This insulating body carries live parts of a 6 V light switch, 150,000 a year, reaching 130 °C; depths are from its front face, angles from the bracket's side, counterclockwise seen from the front. A can's flange, 36.4 x 0.6 mm with a flat 14.4 mm off-axis, lies flush under two 2.5 mm rivets at 16 mm radius, 90 and 270 degrees, taking 100 N; five 2.5 mm contact rivets at 14.6 mm radius, 45, 135, 180, 225 and 315 degrees, hold feet up to 7 mm wide at 4 mm depth and, except at 135, 6.3 x 0.8 mm blades behind, which point outward, but at 315 toward 270 degrees. Inside go a 21.4 x 1.5 mm insulator with a 5 mm ear that reaches 13.5 mm from the axis at 0 degrees, under the feet; a 17.6 mm resistor ring, 11.6 mm inside, at 18 to 21 mm, with a 3.4 mm gap at 180 degrees; a 10.8 mm slip ring at 18.1 to 18.6 mm; their 3 x 0.5 mm leads, to 225 degrees, from under the resistor ring to under the foot, and to 180 degrees; and a 2.6 mm pivot ending at 20.7 mm.

The base must insulate, stay stiff when hot and hold riveted joints, so it is phenolic, compression moulded in a two-plate mould that parts at the front face. Most walls have 1 degree of draft, and the finer channels and the rivet holes half of that.

The disc is 40 mm across and 7.2 mm thick, which leaves about 3 mm under the feet. A flat 16 mm from the axis faces the bracket. Only the dimmer needs depth, so it gets a boss of 22.7 mm with a wall of about 2 mm and a 1.8 mm floor, rather than a thick disc.

The resistor ring has about 0.2 mm of room on both sides, because fired ceramic varies in size. A central pad lifts the slip ring and holds the pivot in a 2.8 mm hole. Channels guide the two dimmer leads up the wall, which is about 1.3 mm thick there, as is the floor under the lead to 225 degrees.

At the back, small ribs on both sides of each blade stop it turning on its single rivet. The case rivets' heads are sunk, away from the blades.

The part in FreeCAD (millimetres):

```python
"""Base."""

from math import atan2, cos, radians, sin, sqrt, tan

import FreeCAD as App
import Part
from FreeCAD import Vector

BASE_D, BASE_T, BASE_FLAT = 40, 7.2, 16
BOSS_D, BOSS_END = 22.7, -22.8
DRAFT, FINE_DRAFT = 1, 0.5
WELL_D, WELL_FLOOR = 18.6, -21  # room for the dimmer
FOOT_Z, FOOT_W, FOOT_R = -4, 7, 14.1  # pockets for the feet of the contacts
PLAY = 0.2  # round moulded and stamped pieces
TERMINALS = {"30": (45, 0), "56": (-45, -45), "58": (225, 0), "58b": (180, 0)}
FEED, HEAD, TAIL, PANEL = (angle for angle, _ in TERMINALS.values())
IDLE = HEAD + 180  # the contact at 135 degrees, which has no blade
RIVET_R = 14.6
RIVET_HEAD = 4.5
RIVET_HOLE = 2.6
BLADE_W = 6.3
BLADE_T = 0.8
CAN_T = 0.6
FLANGE_D, FLANGE_FLAT = 36.4, 14.4
CASE_RIVET_R = 16
CASE_RIVET_HOLE = 2.6
CASE_GRIP, CASE_RECESS = 4.5, 4.4  # their heads are sunk in the base's back
CASE_RIVETS = [(0, CASE_RIVET_R), (0, -CASE_RIVET_R)]
COIL_R = 7.3
FORMER_D = 2.6
WIRE = 0.2
COIL_H = FORMER_D + 2 * WIRE
COIL_TOP = WELL_FLOOR + COIL_H
WIPER_T = 0.25
WIPER_SLOPES = 5, 8  # degrees; the slopes of the wiper's two springs, which set the height of the slip ring
WIPER_KNEE = -4.4
PRONG_Y = 2.9
TRACK_R = 4.5
DOME_H = 0.2
DOMES = [(sqrt(r**2 - PRONG_Y**2), y) for r, y in ((COIL_R, -PRONG_Y), (TRACK_R, PRONG_Y))]
COIL_DROP, RING_DROP = ((x - WIPER_KNEE) * tan(radians(slope)) + DOME_H + WIPER_T for (x, _), slope in zip(DOMES, WIPER_SLOPES))
ROTOR_Z = COIL_TOP + COIL_DROP
PIVOT_D = 2.6
LINK_W = 3
LINK_R = 9.3
CONTACT_T = 0.5
PAD_Z, TAG_Z, TOE_R = ROTOR_Z - RING_DROP - CONTACT_T, WELL_FLOOR - CONTACT_T, 6
INSULATOR_D, INSULATOR_T, EAR_W, EAR_R = 21.4, 1.5, 5, 13.5
LEDGE_Z = FOOT_Z - INSULATOR_T - 0.15  # the insulator is sprung up against the feet; its seat is deeper, so that it never props them


def flatted(diameter, flat, corner, z=0):
    """A disc with a flat toward the bracket."""
    radius = diameter / 2
    x = flat - corner
    y = sqrt((radius - corner) ** 2 - x**2)
    angle = atan2(y, x)
    right, left = (
        (
            Vector(flat, side * y, z),
            Vector(x + corner * cos(angle / 2), side * (y + corner * sin(angle / 2)), z),
            Vector(radius * cos(angle), side * radius * sin(angle), z),
        )
        for side in (-1, 1)
    )
    curves = [
        Part.LineSegment(right[0], left[0]),
        Part.Arc(*left),
        Part.Arc(left[2], Vector(-radius, 0, z), right[2]),
        Part.Arc(right[2], right[1], right[0]),
    ]
    return Part.Wire([curve.toShape() for curve in curves])


def blade_place(angle, swing):
    axis = Vector(0, 0, 1)
    return App.Placement(Vector(0, 0, 0), App.Rotation(axis, angle)) * App.Placement(
        Vector(RIVET_R, 0, -BASE_T), App.Rotation(axis, swing)
    )


def turned(shape, angle):
    return shape.rotated(Vector(0, 0, 0), Vector(0, 0, 1), angle)


def drafted(diameter, z, height, draft, x=0, y=0):
    """A round that starts at z, goes up or down by height and narrows by the draft."""
    radius = diameter / 2
    end = radius - abs(height) * tan(radians(draft))
    return Part.makeCone(radius, end, abs(height), Vector(x, y, z), Vector(0, 0, height))


def slot(length, width, z):
    """A slot along x whose first end is centred on the axis."""
    r = width / 2
    a, b = Vector(0, -r, z), Vector(length, -r, z)
    c, d = Vector(length, r, z), Vector(0, r, z)
    curves = [
        Part.LineSegment(a, b),
        Part.Arc(b, Vector(length + r, 0, z), c),
        Part.LineSegment(c, d),
        Part.Arc(d, Vector(-r, 0, z), a),
    ]
    return Part.Wire([curve.toShape() for curve in curves])


def channel(start, length, width, floor, top, draft):
    """A straight channel along x that widens upward and keeps its sharp corners."""
    flare = (top - floor) * tan(radians(draft))
    wires = []
    for z, grow in ((floor, 0), (top, flare)):
        x1, x2, y = start - grow, start + length + grow, width / 2 + grow
        wires.append(
            Part.makePolygon(
                [Vector(x1, -y, z), Vector(x2, -y, z), Vector(x2, y, z), Vector(x1, y, z), Vector(x1, -y, z)]
            )
        )
    return Part.makeLoft(wires, True, True)


shrink = BASE_T * tan(radians(DRAFT))
base = Part.makeLoft(
    [
        flatted(BASE_D - 2 * shrink, BASE_FLAT - shrink, 1.5 - shrink, -BASE_T),
        flatted(BASE_D, BASE_FLAT, 1.5),
    ],
    True,
    True,
)
boss = drafted(BOSS_D, -BASE_T, BOSS_END + BASE_T, DRAFT)
boss = boss.makeFillet(0.5, [min(boss.Edges, key=lambda edge: edge.CenterOfMass.z)])
base = base.fuse(boss)

for terminal in TERMINALS.values():  # ribs that keep the blades from turning
    for side in (-1, 1):
        y = side * (BLADE_W + PLAY + 1.2) / 2
        rib = Part.makeBox(2, 1.2, BLADE_T, Vector(0, y - 1.2 / 2, -BLADE_T))
        rib.Placement = blade_place(*terminal)
        base = base.fuse(rib)

flange = Part.Face(flatted(FLANGE_D + 2 * PLAY, FLANGE_FLAT + PLAY, 1))
base = base.cut(flange.extrude(Vector(0, 0, -CAN_T)))  # the flange lies flush

for angle in (FEED, HEAD, TAIL, PANEL, IDLE):  # pockets for the feet; the resistor's lead lies under the foot at 225 degrees
    floor = FOOT_Z - CONTACT_T if angle == TAIL else FOOT_Z
    width = FOOT_W + PLAY
    flare = -2 * floor * tan(radians(DRAFT))
    pocket = Part.makeLoft([slot(FOOT_R, width, floor), slot(FOOT_R, width + flare, 0)], True, True)
    base = base.cut(turned(pocket, angle))

# keyed seat of the insulator
base = base.cut(drafted(INSULATOR_D + PLAY, LEDGE_Z, -LEDGE_Z, -DRAFT))
base = base.cut(channel(0, EAR_R + PLAY, EAR_W + PLAY, LEDGE_Z, 0, DRAFT))

# well of the dimmer, with its seam turned to where a lead's channel opens it
base = base.cut(turned(drafted(WELL_D, LEDGE_Z, WELL_FLOOR - LEDGE_Z, DRAFT), TAIL))

# pad under the slip ring, with an arm that fits the resistor ring's gap and keeps it from turning
pad_h = PAD_Z - WELL_FLOOR
centre = Vector(0, 0, WELL_FLOOR)
arm = Part.makeBox(WELL_D / 2, LINK_W + PLAY, pad_h, Vector(0, -(LINK_W + PLAY) / 2, WELL_FLOOR))
pad = (
    Part.makeCylinder(COIL_R - COIL_H / 2 - PLAY, pad_h, centre)
    .fuse(arm)
    .cut(Part.makeCylinder((PIVOT_D + PLAY) / 2, pad_h, centre))
)
base = base.fuse(turned(pad, PANEL))

for angle, floor in ((PANEL, PAD_Z), (TAIL, TAG_Z)):  # channels for the dimmer's two leads
    lead = channel(
        TOE_R - PLAY / 2, LINK_R - TOE_R + CONTACT_T / 2 + PLAY, LINK_W + PLAY, floor, LEDGE_Z, FINE_DRAFT
    )
    base = base.cut(turned(lead, angle))

# seat for the head of the rivet at 135 degrees, as thick as a blade
base = base.fuse(
    Part.makeCylinder(RIVET_HEAD / 2 + PLAY, BLADE_T, blade_place(IDLE, 0).Base, Vector(0, 0, -1))
)

# rivet holes, on tapered pins
rivets = [tuple(blade_place(a, 0).Base)[:2] for a in (FEED, HEAD, TAIL, PANEL, IDLE)]
for points, hole in ((CASE_RIVETS, CASE_RIVET_HOLE), (rivets, RIVET_HOLE)):
    for x, y in points:
        base = base.cut(drafted(hole, -BASE_T - BLADE_T, BASE_T + BLADE_T, -FINE_DRAFT, x, y))
for x, y in CASE_RIVETS:
    base = base.cut(drafted(CASE_RECESS, -CASE_GRIP, CASE_GRIP - BASE_T, -DRAFT, x, y))

result = base.removeSplitter()
Part.show(result)
```
